- Job: the floating deck of a camera drone. It carries camera mount and battery on gel, clear of rotor shake.
- Datum: centre line x = 0, y aft.
- Gel bushes, one above and one below at each of six points: x ±33.5, y -87, -3 and 81. Flange 15 mm across; neck 9 mm across, entering 1.5 mm from each face. The deck must also fit turned half a turn.
- Camera mount: foot fixed at x ±8.5, y -47.3 and -4.7. At worst the front pair pushes down 93 N and the rear pair pulls up 48 N.
- Battery: 49 x 137 mm, centred at y 82, held by two 20 mm straps at y 47 and 126.
- Camera cord: grommet for a 10 mm hole at (0, 6.5).
- Room: the fuselage lies 4 mm below. A holder stands at x 33 and beyond from y 101 aft; ahead of that its side slants out to x 35 at y 92.5, where it begins, with that corner rounded to 4 mm. The deck moves 1.5 mm every way.
- Outdoors, dry. 100 a year.

The bush necks meet inside the plate, so it is 3 mm thick. I rout it from phenolic laminate sheet, which needs no tooling.

The body is 63 mm wide, which leaves 1.5 mm to the holder, just the deck's travel. The bushes sit further out, so each gets a round lobe of 9.5 mm radius, wider than its 15 mm flange, blended in with 10 mm fillets.

The worst section is at the mount's front fixings. The front bushes carry at most about 48 N at 39.7 mm, or 1.9 N m. Holes and slots leave 47.6 mm of width, a modulus of 71 mm³, so the stress is 27 MPa, about a quarter of what the laminate bears.

Nobody can hold a nut in the 4 mm gap below, so the mount's four holes are 4.2 mm for press-in nuts. Strap slots of 21.2 x 3.5 mm stand at x ±26, just outside the battery. Six more slots and four round holes are free.

The part in CadQuery (millimetres):

```python
"""Isolation plate."""

import math
import cadquery as cq

BOLT_HOLE = 3.2
CLINCH_HOLE = 4.2
DECK_T = 3
GEL_NECK = 9
DAMPER_X, DAMPER_Y, DAMPER_STEP, LOBE_R = 33.5, -3, 84, 9.5
DAMPER_YS = [DAMPER_Y + k * DAMPER_STEP for k in (-1, 0, 1)]  # evenly spaced, so that the deck also goes on reversed, for rearward shots
ISO_X, ISO_TAIL, ISO_BAY = 31.5, 155, -85
ISO_SLOT, ISO_SLOT_X, ISO_SLOT_YS, ISO_HOLE_AT, ISO_EYE, ISO_EYE_AT = (18, 3.5), 23, (-69, -45, -21), (10, -76), 10, (6.5, 143)
CORD_HOLE = 10
CORD_Y = 6.5
STRAP_W = 20
BATTERY_STRAP_YS = (47, 126)
BATTERY_STRAP_X = 26
BATTERY_SLOT = (STRAP_W + 1.2, 3.5)
PIVOT_Y = -26
BASE_SCREW = (8.5, 21.3)


def both_sides(points):
    return [(s * x, *rest) for x, *rest in points for s in (1, -1)]


def both_ends(points):
    return [(x, s * y) for x, y in points for s in (1, -1)]


def mirrored(half):
    """A closed outline from its port half."""
    return [*half, *[(-x, *rest) for x, *rest in reversed(half) if x]]


DAMPERS = both_sides([(DAMPER_X, y) for y in DAMPER_YS])
BASE_SCREWS = both_sides(both_ends([BASE_SCREW]))


def is_neck(edge):
    """Whether an upright edge is where a damper lobe meets the deck."""
    c = edge.Center()
    return abs(c.x) < DAMPER_X and any(abs(math.dist((c.x, c.y), d) - LOBE_R) < 0.01 for d in DAMPERS)


plate = (
    cq.Workplane("XY")
    .polyline(mirrored([(0, ISO_BAY + 2), (ISO_X, DAMPER_YS[0] - 6), (ISO_X, ISO_TAIL)]))
    .close()
    .extrude(DECK_T)
    .edges("|Z and >Y")
    .fillet(12)
    .edges("|Z")
    .edges(cq.selectors.NearestToPointSelector((0, ISO_BAY + 2, DECK_T / 2)))
    .fillet(60)
)
lobes = cq.Workplane("XY").pushPoints(DAMPERS).circle(LOBE_R).extrude(DECK_T)
plate = plate.union(lobes).edges("|Z").filter(is_neck).fillet(10)

plate = (
    plate.faces(">Z")
    .workplane(origin=(0, 0, 0))
    .pushPoints(DAMPERS)
    .hole(GEL_NECK)
    .pushPoints([(x, y + PIVOT_Y) for x, y in BASE_SCREWS])
    .hole(CLINCH_HOLE)
    .pushPoints(both_sides([ISO_HOLE_AT]))
    .hole(BOLT_HOLE)
    .pushPoints(both_sides([(ISO_SLOT_X, y) for y in ISO_SLOT_YS]))
    .slot2D(*ISO_SLOT, 90)
    .cutThruAll()
    .pushPoints(both_sides([(BATTERY_STRAP_X, y) for y in BATTERY_STRAP_YS]))
    .slot2D(*BATTERY_SLOT, 90)
    .cutThruAll()
    .pushPoints([(0, CORD_Y)])
    .hole(CORD_HOLE)
    .pushPoints(both_sides([ISO_EYE_AT]))
    .hole(ISO_EYE)
)

result = plate
```
